One piece must tie together everything in the drone's tail, 1,500 a year. Axes: x aft of the nose, z up from the root plane.

It is bonded to a 6.35 mm cross-tube (x 317, z 0.1) and to two 5 mm rods running aft from x 322.5 (y ±12, z 0.1). The rods bring in 11 N of thrust and 0.21 N m from the motor.

It carries:
- the motor controller, 54 x 32 mm, centred at x 351, underside at z 10.4, holes 47 x 25 mm for 2.2 mm screws, two 3 mm power leads rising into it at x 328 and 335.5, y 3;
- a rangefinder looking down, top at z -3, M2 threads at x 347 and 367, y 0;
- the motor mount's tongue, 9 mm wide, top at z 3.4, from x 404 aft, held by a 2.2 mm screw at x 407.5;
- the foam upper body, 6.5 mm thick at two 2.2 mm screws with 8 mm washers (x 303, y ±20), which must not crush it.

Damp cooling air passes.

So many fixings at different heights suit a moulding, and glass-filled nylon keeps a thin one stiff. The base is a 1.5 mm plate with its top at z 4.9, just over the tubes.

Underneath, channels with 1.5 mm walls are bonded over the tubes: one 44 mm long across the cross-tube, and two of 15 mm on each rod, 25 mm apart end to end. The thrust leaves the rods there as shear in the glue. The motor's torque arrives as 9 N up on one rod and 9 N down on the other, 24 mm apart.

Four posts lift the controller 5.5 mm, clear of the plate. Two longer ones hang down to the rangefinder, where M2 x 12 screws reach 4 mm into its threads. An opening lets the power leads through.

At the upper body's screws, bosses rise 6.2 mm through the 6.5 mm foam. The screw clamps its washer on plastic, and the washer's rim squeezes the foam by only 0.3 mm. A narrow arm runs aft over the motor mount's tongue and ends at its screw.

The part in CadQuery (millimetres):

```python
"""Tail tray."""

import math
import cadquery as cq

DRAFT, CORE_DRAFT = 1, 0.6
SMALL_PILOT = 1.85
SMALL_BOSS = 4.8
WALL = 1.5
BOND = 0.1
SWEEP, DIHEDRAL = 30, 3
ROOT_X, ROOT_Y = 174, 189
REAR_C = 186
REAR_Z = 2
TAIL_ROD = (5, 3)
REAR_JOINER = (6.35, 5.15)
REAR_X = 317
TAIL_ROD_Y = 12
MOTOR_X = 429
BULKHEAD = 2.5
ROD_SOCKET, COLLAR_TONGUE, COLLAR_SCREW_X = 15, (9, 3.7, 404), 407.5  # width, thickness and front end of the tongue
REAR_SCREW = (303, 20)
FOAM_GRIP = 6.5
FOAM_SQUEEZE = 0.3
ESC_X, ESC_BOARD, ESC_HOLES, ESC_POST = 351, (54, 32), (47, 25), 5.5
LIDAR_X = 357
LIDAR_TOP = -3
LIDAR_SCREWS = 20
ESC_PADS = [(-15.5, 3), (-23, 3)]
SIN, COS = math.sin(math.radians(SWEEP)), math.cos(math.radians(SWEEP))
UP = (0, 0, 1)


def slope(degrees):
    return math.tan(math.radians(degrees))


def prism(plane, size, length, draft=DRAFT):
    """From a rectangle centred on the plane, along its normal, narrowing by draft degrees."""
    inset = 2 * length * slope(draft)
    return (
        cq.Workplane(plane)
        .rect(*size)
        .workplane(offset=length)
        .rect(size[0] - inset, size[1] - inset)
        .loft(ruled=True)
    )


def both_sides(half):
    return [*half, *[(x, -y) for x, y in reversed(half)]]


def post(x, y, z, reach, d, draft=DRAFT):
    """An upright round of diameter d at z that runs to the height reach, narrowing by draft degrees."""
    length = abs(reach - z)
    at, way = cq.Vector(x, y, z), cq.Vector(0, 0, math.copysign(1, reach - z))
    if draft:
        return cq.Solid.makeCone(d / 2, d / 2 - length * slope(draft), length, at, way)
    return cq.Solid.makeCylinder(d / 2, length, at, way)


def trough(a, b, d, reach):
    """A round-bottomed groove for a tube from a to b, open upward (or downward) by reach, with draft."""
    along = (b - a).normalized()
    across = along.cross(cq.Vector(*UP)).normalized()
    r, depth = d / 2, abs(reach)
    flare = depth * slope(1.5 * DRAFT)
    ends = []
    for at, out in ((a, -1), (b, 1)):
        way = (cq.Vector(0, 0, math.copysign(1, reach)) + along * (out * slope(2 * DRAFT))).normalized()
        ends.append(
            cq.Workplane(cq.Plane(at, across, across.cross(way)))
            .moveTo(-r, 0)
            .threePointArc((0, -r), (r, 0))
            .lineTo(r + flare, depth)
            .lineTo(-r - flare, depth)
            .close()
            .val()
        )
    return cq.Solid.makeLoft(ends, True)


WING = cq.Plane(
    (ROOT_X, ROOT_Y, 0),
    (COS, -SIN, 0),
    (
        -SIN * math.sin(math.radians(DIHEDRAL)),
        -COS * math.sin(math.radians(DIHEDRAL)),
        math.cos(math.radians(DIHEDRAL)),
    ),
)


def on_wing(c, s, z):
    return WING.toWorldCoords((c, s, z))


def crossing(c, z, x):
    """The distance out along the wing at which the line of its tube, at c and z there, meets the cross-tube's middle at x."""
    return (x - on_wing(c, 0, z).x) / SPAN_WAY.x


SPAN_WAY = on_wing(0, 1, 0) - on_wing(0, 0, 0)
REAR_S = crossing(REAR_C, REAR_Z, REAR_X)
REAR_NODE = on_wing(REAR_C, REAR_S, REAR_Z)
TAIL_TRAY_Z = round(REAR_NODE.z + REAR_JOINER[0] / 2 + BOND + WALL, 1)
TAIL_ROD_X = (round(REAR_X + REAR_JOINER[0] / 2 + WALL) + 0.5, MOTOR_X - BULKHEAD)
ESC_Z = TAIL_TRAY_Z + ESC_POST
SPACER = FOAM_GRIP - FOAM_SQUEEZE


def saddle(a, b, d, top):
    """A channel under a tray that is bonded over the tube from a to b: its body, and its groove."""
    size = [abs(q - p) or d + 2 * WALL for p, q in zip(a[:2], b[:2])]
    plane = cq.Plane(((a[0] + b[0]) / 2, (a[1] + b[1]) / 2, top), (1, 0, 0), (0, 0, -1))
    a, b = cq.Vector(*a), cq.Vector(*b)
    past = (b - a).normalized()
    return prism(plane, size, top - (a.z - d / 3)), trough(a - past * 0.5, b + past, d + BOND, -d)


def collar_tongue():
    """Reaches forward from the collar's bulkhead under the end of the tail tray, where one screw holds it."""
    width, thick, front = COLLAR_TONGUE
    root_x = MOTOR_X - BULKHEAD + 0.5
    root = cq.Plane((root_x, 0, TAIL_TRAY_Z - WALL - thick / 2), (0, 1, 0), (-1, 0, 0))
    return prism(root, (width, thick), root_x - front, DRAFT / 2)


top, z, half, end = TAIL_TRAY_Z, REAR_NODE.z, TAIL_ROD_Y + 5, ESC_X + ESC_BOARD[0] / 2 + 2
arm = COLLAR_TONGUE[0] / 2 - 0.7

tray = (
    cq.Workplane("XY", origin=(0, 0, top))
    .polyline(
        both_sides(
            [
                (REAR_SCREW[0] - 4, REAR_SCREW[1] + 4),
                (REAR_X + 5.5, REAR_SCREW[1] + 4),
                (REAR_X + 5.5, half),
                (end, half),
                (end, arm),
                (COLLAR_SCREW_X + 4, arm),
            ]
        )
    )
    .close()
    .extrude(-WALL)
    .edges("|Z")
    .fillet(2)
)

# way for the power leads
leads = (ESC_X + (ESC_PADS[0][0] + ESC_PADS[1][0]) / 2, ESC_PADS[0][1] - 1, top)
tray = tray.cut(cq.Workplane("XY", origin=leads).box(13, 9, 4 * WALL).edges("|Z").fillet(3))
tray = tray.cut(
    cq.Workplane("XY", origin=(LIDAR_X, 0, top))
    .box(LIDAR_SCREWS - 8, 2 * half - 8, 4 * WALL)
    .edges("|Z")
    .fillet(3)
)

tray = (
    tray.union(cq.Workplane(obj=post(COLLAR_SCREW_X, 0, top - 1, top - WALL - 0.5, 6)))
    .cut(collar_tongue())
    .cut(cq.Workplane(obj=post(COLLAR_SCREW_X, 0, top + 1, top - 3, 2.4, 0)))
)

saddles = [saddle((REAR_X, -REAR_SCREW[1] - 2, z), (REAR_X, REAR_SCREW[1] + 2, z), REAR_JOINER[0], top - WALL / 2)]
saddles += [
    saddle((x, y, z), (x + ROD_SOCKET, y, z), TAIL_ROD[0], top - WALL / 2)
    for x in (TAIL_ROD_X[0] + 0.5, end - 2 - ROD_SOCKET)
    for y in (TAIL_ROD_Y, -TAIL_ROD_Y)
]
for channel, _ in saddles:
    tray = tray.union(channel)
for _, groove in saddles:
    tray = tray.cut(cq.Workplane(obj=groove))

for x in (ESC_X - ESC_HOLES[0] / 2, ESC_X + ESC_HOLES[0] / 2):
    for y in (-ESC_HOLES[1] / 2, ESC_HOLES[1] / 2):
        tray = tray.union(cq.Workplane(obj=post(x, y, top - 1, ESC_Z, 4.8)))
        tray = tray.cut(cq.Workplane(obj=post(x, y, ESC_Z + 1, top - 0.6, 1.75, 0)))

for x in (LIDAR_X - LIDAR_SCREWS / 2, LIDAR_X + LIDAR_SCREWS / 2):
    tray = tray.union(cq.Workplane(obj=post(x, 0, top - 1, LIDAR_TOP, 5.2)))
    tray = tray.cut(cq.Workplane(obj=post(x, 0, top + 1, LIDAR_TOP - 1, 2.3, 0)))

# Rises through the upper body's foam, so that the screw clamps on plastic
for x, y in both_sides([REAR_SCREW]):
    tray = (
        tray.union(cq.Workplane(obj=post(x, y, top - 1, top + SPACER, SMALL_BOSS)))
        .union(cq.Workplane(obj=post(x, y, top - 1, top - 3.5, SMALL_BOSS)))
        .cut(cq.Workplane(obj=post(x, y, top + SPACER + 1, top - 4, SMALL_PILOT, CORE_DRAFT)))
    )

result = tray
```
